Design the cross beam above an axle of a small shuttle. The same piece serves front and rear. Datum: middle of the beam.

- Ends: it meets plates that lean inward by 6° toward the top, 623 mm out at the beam's mid height. They carry the roof's legs.
- Front support: two 40 mm wide bearers below, at ±200 mm.
- Front load: each damper pushes 12 kN up and 4.7 kN inward, at ±308 mm and 90 mm below the beam's centre.
- Rear support: a second 40 mm square tube, 730 mm long with a 3 mm wall, is welded along the underside. It stands on two posts at ±200 mm.
- Rear load: each damper pushes 9 kN up and 1.2 kN forward, at ±450 mm and 60 mm below the beam's centre.
- Body deck above: M6 screws at ±100 and ±300 mm.
- Wheel arch liners below: M6 screws at ±570 and ±603 mm.
- Wet, salted air; 200 a year.

The front dampers decide the section. About a bearer, 12 kN x 108 mm less 4.7 kN x 90 mm leaves 0.87 kN m, and this runs on between the bearers. There the deck-screw holes at ±100 mm weaken the top wall. A 40 x 40 x 3 mm S355 tube sees about 210 MPa at those holes, with the inward push included.

At the rear, the beam alone carries the last 85 mm beyond the second tube: 9 kN x 85 mm gives 150 MPa, and the forward push adds 20 MPa. Between the posts both tubes share 9 kN x 250 mm, or 2.25 kN m. That gives about 180 MPa at the deck-screw holes, and 210 MPa at the top edge with the forward push. So with its second tube the rear is loaded about as highly as the front.

The tube is sawn with both ends mitred at 6°, so the leaning end plates close it without a wedge-shaped gap. Length along the middle is 1,246 mm. The eight screw holes are 9 mm, through one wall only, for M6 rivet nuts set after powder coating. Four face up and four down, so one drilled piece fits both axles.

The model, in CadQuery:

```python
"""Top beam, about its middle: x runs along it, and y points up."""

from math import cos, radians, tan
import cadquery as cq

SIDES = (1, -1)                      # left, right
MUDGUARD_SCREWS = (570, 603)
ARCH_X = 612
ARCH_Z = 830
TUMBLEHOME = 6
DECK_SCREWS = (-300, -100, 100, 300)
TUBE = 40                                          # square tube of cross members, posts and beams
BEAM_Z = 650                                       # top beams: dampers, decks and arches hang on them
ARCH_PLATE_T = 8
RIVET_NUTS = {6: (9, 5, 13), 8: (11, 6, 16)}       # thread: hole, where the thread begins, length

BEAM_HALF = ARCH_X + (ARCH_Z - BEAM_Z) * tan(radians(TUMBLEHOME)) - ARCH_PLATE_T / cos(radians(TUMBLEHOME))
NUT_HOLE = RIVET_NUTS[6][0]
HEAVY_SQUARE = (TUBE, TUBE, 3)

width, height, wall = HEAVY_SQUARE

# square tube, rounded outside and sharp inside
tube = (
    cq.Workplane("YZ")
    .rect(width, height)
    .extrude(BEAM_HALF + width, both=True)
    .edges("|X")
    .fillet(wall)
)
bore = (
    cq.Workplane("YZ")
    .rect(width - 2 * wall, height - 2 * wall)
    .extrude(BEAM_HALF + 2 * width, both=True)
)

# mitred ends, longer below
slant = width * tan(radians(TUMBLEHOME))
mitred = (
    cq.Workplane("XY")
    .polyline([
        (-BEAM_HALF - slant, -width),
        (BEAM_HALF + slant, -width),
        (BEAM_HALF - slant, width),
        (-BEAM_HALF + slant, width),
    ])
    .close()
    .extrude(height, both=True)
)

# holes through one wall: decks above, mudguards below
deck_holes = (
    cq.Workplane("XZ", origin=(0, width / 2, 0))
    .pushPoints([(x, 0) for x in DECK_SCREWS])
    .circle(NUT_HOLE / 2)
    .extrude(wall + 1)
)
mudguard_holes = (
    cq.Workplane("XZ", origin=(0, -width / 2, 0))
    .pushPoints([(side * x, 0) for side in SIDES for x in MUDGUARD_SCREWS])
    .circle(NUT_HOLE / 2)
    .extrude(-(wall + 1))
)

result = tube.cut(bore).intersect(mitred).cut(deck_holes).cut(mudguard_holes)
```
